An oil pipe must be able to swivel on its port until its clamp ring is tightened. The collar is the end of that pipe. Heights are from the port's machined face. In the face lies an O-ring whose groove reaches out to 40.4 mm diameter. The clamp ring is 10 mm thick, with a 34.5 mm bore and, underneath, a recess 42.5 mm across and 5 mm deep; the heads of its bolts reach 18.4 mm. The steel pipe is 33.7 mm outside with a 3.2 mm wall, is welded on above, and begins to bend at 33 mm. Transformer oil passes at 0.6 bar, and at 4.4 bar in a fault. Three go into each unit, 900 a year.

It is welded to steel pipe, so it is S235, turned from thick-walled tube to spare most of the boring.

A lap 42 mm across and 5.1 mm thick fills the ring's recess with 0.5 mm of play and covers the O-ring's groove. The ring bears on it over 3.75 mm all round. At 4.4 bar the oil lifts it with 0.44 x π/4 x 40.4² = 560 N, which is about 1 MPa of shear in the lap.

The lap is thicker than the recess is deep, so that the ring locks the pipe: with a lap of 5 mm in a recess of 5 mm, the tightened ring can land on the port's face and leave the pipe free to turn. The lap is held to 5.1 ±0.03 mm, and the ring's designer is asked to hold the recess to 5 ±0.03 mm; the lap then stands 0.04 to 0.16 mm proud, and the ring grips it.

Above the lap the collar has the pipe's own section, 33.7 mm outside and 27.3 mm inside, for a butt weld without a step. It ends at 26 mm: at least 7.4 mm above the bolt heads, which the proud lap lifts by 0.16 mm at most, so the weld is clear of them, and below the start of the bend.

CAD program (build123d, mm):

```python
"""Pipe collar."""

from functools import cache
from build123d import *

PIPE_D = 33.7
PIPE_WALL = 3.2
PIPE_COLLAR_H = 26
PIPE_LAP_T = 5.1  # +-0.03; stands proud of the pressure ring's recess of 5, so that the ring grips it
ADD, CUT = Mode.ADD, Mode.SUBTRACT
STANDING = (Align.CENTER, Align.CENTER, Align.MIN)
CENTRE = [(0, 0)]


def spin(angle):
    return Rot(0, 0, angle)


def spots(points, z=0):
    return [Pos(x, y, z) for x, y in points]


def outline(points, plane=Plane.XY):
    """A closed sketch; a third number rounds that corner."""
    with BuildSketch(plane) as sketch:
        Polygon(*[p[:2] for p in points], align=None)
        for x, y, radius in (p for p in points if len(p) == 3):
            fillet(sketch.vertices().sort_by_distance((x, y, 0))[0], radius)
    return sketch.sketch


def turned(points, at=Pos(), arc=(0, 360), mode=ADD):
    """An outline (r, z) revolved."""
    revolve(at * spin(arc[0]) * outline(points, Plane.XZ), Axis.Z.located(at), arc[1] - arc[0], mode=mode)


def stepped(z, *steps, lead=1, edge=0.5):
    """A shaft from z upward through steps (diameter, up to), chamfered at both ends and at its shoulders."""
    points = [(0, z), (steps[0][0] / 2 - lead, z), (steps[0][0] / 2, z + lead)]
    for (d, z), (next_d, _) in zip(steps, steps[1:]):
        low, high, way = min(d, next_d) / 2, max(d, next_d) / 2, 1 if next_d > d else -1
        points += [(low, z), *([(high - edge, z), (high, z + way * edge)] if high - low > 3 * edge > 0 else [(high, z)])][::way]
    d, z = steps[-1]
    turned([*points, (d / 2, z - lead), (d / 2 - lead, z), (0, z)])


def boss(d, z0, z1, at=CENTRE, mode=ADD):
    with Locations(*spots(at, z0)):
        Cylinder(d / 2, z1 - z0, align=STANDING, mode=mode)


def bore(d, z0, z1, at=CENTRE):
    boss(d, z0, z1, at, CUT)


@cache
def make_pipe_collar():
    with BuildPart() as collar:  # butt-welded to the elbow; its lap lets the elbow swivel under the pressure ring
        stepped(0, (42, PIPE_LAP_T), (PIPE_D, PIPE_COLLAR_H), lead=0.5, edge=0)
        bore(PIPE_D - 2 * PIPE_WALL, 0, PIPE_COLLAR_H)
    return collar.part


result = make_pipe_collar()
```
